Plastic hull panels grow more than the aluminium frame behind them, so some of their M5 screws need a nut that moves with the panel. It sits in a T-slot cut through a 12 mm plate near its edge: a neck 10 mm wide, then a room 21.2 mm long and 8.5 mm deep. The nut goes in from the plate's face. A 3 mm pin crosses the room 8.5 mm from the screw's axis. The screw must be free to move 2.5 mm each way through the plate's thickness, but must not turn the nut or let it drop out. It clamps the panel with about 1 kN, in sea water, and is undone at every service. 72 a year.

Repeated use in salt water asks for a hard thread that does not corrode, so the nut is 316, laser cut from 6 mm plate, tapped and passivated. The screws are 316 too, and such a pair can gall and seize, so each screw must go in with anti-seize paste, at every service. Six millimetres give the M5 thread 1.2 diameters.

It is 20 mm long in a 21.2 mm room, so the slot's ends stop it from turning. It is 14 mm wide, 2 mm more than the plate, so that 10.5 mm still lies under the lip at the 2.5 mm of travel wanted, and 9.5 mm at 3.5 mm, where the notches stop it.

Two pins do the rest, the brief's and one more. Each end has a notch 10 mm wide, which leaves a 3 mm pin 3.5 mm on either side while the nut lies square, and then a stop. The notch is 3.6 mm deep, so its floor clears the pin by 0.6 mm, as much as the slot's ends allow. Both ends are notched alike, so the nut fits either way round.

The notches are wider than the travel alone asks for, because the nut doesn't stay square. The screw, as it is tightened, turns it about 5.7°, until its corners meet the slot's ends; 8.5 mm out, that brings one side of the notch 0.8 mm nearer to the pin. A notch 8 mm wide would leave 1.7 mm that way instead of 2.5; this one leaves 2.7 mm. With one pin, though, so wide a notch would let the nut swing out. The plate's designer is therefore asked for a second 3 mm pin across each slot, 8.5 mm to the other side of the screw.

CAD program (FreeCAD, mm):

```python
"""Slide nut M5."""

import FreeCAD as App
import Part
from FreeCAD import Vector

SLIDE_NUT_HIGH = 6
NUT_PIN = (3, 16)
RIB_NUT = (20, 14, 0.6, 3.5, (-8.5, 8.5))  # the slot's ends stop it after 5.7 degrees, which leave 2.7 of the 3.5; two pins keep it from falling out


def rounded_block(x, length, width, r):
    """A block as high as the nut, centred on x, with its upright edges rounded."""
    block = Part.makeBox(length, width, SLIDE_NUT_HIGH, Vector(x - length / 2, -width / 2, 0))
    upright = [e for e in block.Edges if abs(e.CenterOfMass.z - SLIDE_NUT_HIGH / 2) < 0.01]
    return block.makeFillet(r, upright)


length, width, along, through, pins = RIB_NUT  # its travel each way along the plate's edge and through the plate; its pins, from the screw
d = 5

notch = length / 2 - (pins[-1] - NUT_PIN[0] / 2 - along)
part = rounded_block(0, length, width, 0.5)
for x in (-length / 2, length / 2):
    part = part.cut(rounded_block(x, 2 * notch, NUT_PIN[0] + 2 * through, 1))

# the thread runs right through the nut
part = part.cut(Part.makeCylinder(d / 2, SLIDE_NUT_HIGH + 4, Vector(0, 0, -2)))

result = part
Part.show(result)
```
